A plug-in module is unlatched and pulled out by one folding grip in its front panel. Dimensions in mm from the pivot axis (up, forward) and the centre line (across).

- Recess: 80.6 wide, upper edge 23 up, floor 0.5 behind the axis, panel face 4 ahead. A central island, 57 wide, reaches 12.5 up.
- A finger well, 34 wide, runs under the grip.
- Pivot: a 2.5 pin from each side.
- Latch tabs, 5 wide at ±31.5 across, lie 1.6 up and end 4 behind the axis. Opening must lift them at least 6.
- A panel edge 6.5 up and 2.5 behind limits the swing.
- Lugs behind the panel: inner faces at ±38.8. Case edge: 9 behind.
- Torsion spring round one pin at 36.9 across: 3.8 diameter, 2.8 long, with a 7 leg pressing forward, 2 ahead of the axis.
- Pull when open: 150 N.
- 50,000 a year.

Grip, hinge and latch lever become one moulding in PA6 with 30% glass, for stiffness in a 4.5 mm deep recess.

It is a U, 80 mm wide, with legs 11.2 mm wide beside the island and a 9.6 mm bar across the top. A 45° undercut, 3.5 mm deep over the well's width, gives the fingertip a hold; with the handle open it faces the pull.

Behind the pivot, fingers 7.5 mm long push the latch tabs. They meet the panel's edge at 56°, after 7.5 x sin 56.4° = 6.2 mm of lift. They are trimmed to pass 0.3 mm inside the lugs and to end 0.3 mm before the case.

The pin holes are 2.75 mm, for free turning. A slot 3.2 mm wide in one leg takes the spring. The pin holes need side cores. The undercut opens to the back and comes free with the rear half of the mould.

At 150 N in mid-span, with no help from the legs' stiffness, I estimate 95 MPa in the bar. Moist nylon has little in hand there, so this needs a pull test.

CAD program (CadQuery, mm):

```python
"""Handle, folded. x points down from the panel's mid-height, y across from the centre line, z forward from the panel's rear edge; the pivot axis is at x = 61.5, z = 9."""

import math

import cadquery as cq

HEIGHT = 84
SHEET = 1
PANEL_H = 132
PANEL_D = 13
DRAFT = 1
FACE_W = 80.6
RECESS_X = 38.5
RECESS_Z = 8.5
SCOOP_X = 49
SCOOP_W = 57
WELL = (22.5, 34)
UNDERCUT = 3.5
PIVOT_X = 61.5
PIVOT_Z = 9
PIN_D = 2.5
PIN_PLAY = 0.25
HANDLE_PLAY = 0.3
FINGER_L = 7.5
FINGER_TIP = 1.5
FINGER_ROOT = 1.65
COIL_Y, COIL_R, COIL_WIRE, COIL_PITCH, COIL_TURNS, COIL_LEG, COIL_SPLAY = 36.9, 1.7, 0.4, 0.45, 5.25, 7, 3  # the handle's spring
LUG_T = 2.2
EAR_Y = HEIGHT / 2 - SHEET - LUG_T

COIL_L = COIL_TURNS * COIL_PITCH
COIL_TIP_Z = PIVOT_Z + COIL_LEG * math.sin(math.radians(COIL_SPLAY)) + COIL_R * math.cos(math.radians(COIL_SPLAY))


def drafted_block(top, length, width, depth, draft):
    """A block that runs back from its front face, whose centre is top, and widens toward the back."""
    x, y, z = top
    growth = 2 * depth * math.tan(math.radians(draft))
    return (
        cq.Workplane("XY", origin=(x, y, z - depth))
        .rect(length + growth, width + growth)
        .extrude(depth, taper=draft)
    )


def bar_undercut():
    """A fingertip lifts the bar by it; with the handle open it faces the pull."""
    lip = (SCOOP_X - HANDLE_PLAY, RECESS_Z + UNDERCUT)
    slope = (
        cq.Workplane("XZ", origin=(lip[0], 0, lip[1]))
        .polyline([(0, 0), (-UNDERCUT, -UNDERCUT), (UNDERCUT, -UNDERCUT), (UNDERCUT, 0)])
        .close()
        .extrude(WELL[1], both=True)
    )
    return drafted_block((lip[0], 0, lip[1]), 2 * UNDERCUT, WELL[1], UNDERCUT, 2 * DRAFT).intersect(slope)


def spring_slot():
    top = (PIVOT_X, COIL_Y, COIL_TIP_Z + COIL_WIRE / 2)
    return drafted_block(top, 2 * (COIL_LEG + 2), COIL_L + 2 * COIL_WIRE, PANEL_D, DRAFT)


hub, bar = PANEL_D - PIVOT_Z, RECESS_X + 2 * HANDLE_PLAY

# the bar's section runs into the round hub
hub_start = PIVOT_X - math.sqrt(hub**2 - (PIVOT_Z - RECESS_Z) ** 2)
handle = (
    cq.Workplane("XZ")
    .moveTo(bar - 1, PANEL_D)
    .lineTo(PIVOT_X, PANEL_D)
    .threePointArc((PIVOT_X + hub, PIVOT_Z), (hub_start, RECESS_Z))
    .lineTo(bar - 1, RECESS_Z)
    .close()
    .extrude(FACE_W / 2, both=True)
)
fingers = (
    cq.Workplane("XZ", origin=(PIVOT_X, 0, PIVOT_Z))
    .moveTo(-FINGER_ROOT, 0)
    .lineTo(-FINGER_TIP, -FINGER_L)
    .threePointArc((0, -FINGER_L - FINGER_TIP), (FINGER_TIP, -FINGER_L))
    .lineTo(FINGER_ROOT, 0)
    .close()
    .extrude(FACE_W / 2, both=True)
)
handle = handle.union(fingers)

end_x = PANEL_H / 2 + 1
scoop_x = SCOOP_X - HANDLE_PLAY
outer_y = FACE_W / 2 - HANDLE_PLAY
inner_y = SCOOP_W / 2 + HANDLE_PLAY
plan = (
    cq.Sketch()
    .polygon(
        [
            (bar, -outer_y),
            (end_x, -outer_y),
            (end_x, -inner_y),
            (scoop_x, -inner_y),
            (scoop_x, inner_y),
            (end_x, inner_y),
            (end_x, outer_y),
            (bar, outer_y),
            (bar, -outer_y),
        ]
    )
    .vertices("not (<X or >X)")
    .fillet(0.6)
)
envelope = (
    cq.Workplane("XY", origin=(0, 0, PIVOT_Z))
    .placeSketch(plan)
    .extrude(PIVOT_Z - HANDLE_PLAY, both=True, taper=DRAFT)
)
handle = handle.intersect(envelope)  # the fingers end short of the case's front edge

for y in (-FACE_W / 2, FACE_W / 2):  # room for the lugs
    handle = handle.cut(
        drafted_block((PIVOT_X, y, PIVOT_Z - hub), 2 * hub, FACE_W - 2 * (EAR_Y - HANDLE_PLAY), FINGER_L, DRAFT)
    )

handle = handle.cut(bar_undercut()).cut(spring_slot())

pin_hole = (
    cq.Workplane("XZ", origin=(PIVOT_X, 0, PIVOT_Z))
    .circle((PIN_D + PIN_PLAY) / 2)
    .extrude(FACE_W / 2, both=True)
)
result = handle.cut(pin_hole)
```
